A thin silicone flap closes the air inlet inside a robot vacuum's dust bin. Your part clamps the flap's rear edge and sets the line about which it bends.

Datum: the plane on which the flap lies, z 0. The flap is 0.5 mm thick and 67 mm wide. Three collars pass through it at x −20, 0 and 20, y 2.6; they are 3.9 mm across and 0.4 mm high, and take 2.2 mm screws with 4.2 mm heads. Under your part the flap is supported only by a narrow ring round each collar and a 1.2 mm rib ahead of it. The flap must be free to bend up ahead of y −1, and its rear edge is at y 7.7. Dust and crumbs fly past, and users rinse the bin. The load is only the flap's pull, well under 1 N. Volume: 50,000 a year.

The job is to hold a soft edge down between three screws, so the part is a plain bar, 50 x 6.4 x 1.6 mm.

It seats on the collars, 0.4 mm up, and squeezes the 0.5 mm flap by a fifth where it is supported, however hard the screws are driven. The 1.6 mm thickness keeps it straight over the 20 mm between screws against the flap's light pull.

Its front edge is at y −0.6, so the flap bends just where it should. The 6.4 mm width leaves 1.1 mm beyond the screw heads on each side. The holes are 2.4 mm, clear of the thread. The ends have 2 mm corners, so there is no sharp point to catch fluff or cut the silicone.

ABS stands rinsing, and at this volume a small two-part mould with no undercuts makes it ready to fit.

The part in CadQuery (millimetres):

```python
"""Flap keeper. Screwed down over the flap's root. Here z 0 is its underside, 0.4 above the plane on which the flap lies."""

import cadquery as cq

THIN = 1.6
SMALL_CLEAR = 2.4
FLAP_Y = 2.6
KEEPER = (50, 6.4)
FLAP_SCREWS = [(x, FLAP_Y) for x in (-20, 0, 20)]

result = (
    cq.Workplane("XY")
    .center(0, FLAP_Y)
    .rect(*KEEPER)
    .extrude(THIN)
    .edges("|Z")
    .fillet(2)
    .cut(cq.Workplane("XY").pushPoints(FLAP_SCREWS).circle(SMALL_CLEAR / 2).extrude(THIN))
)
```
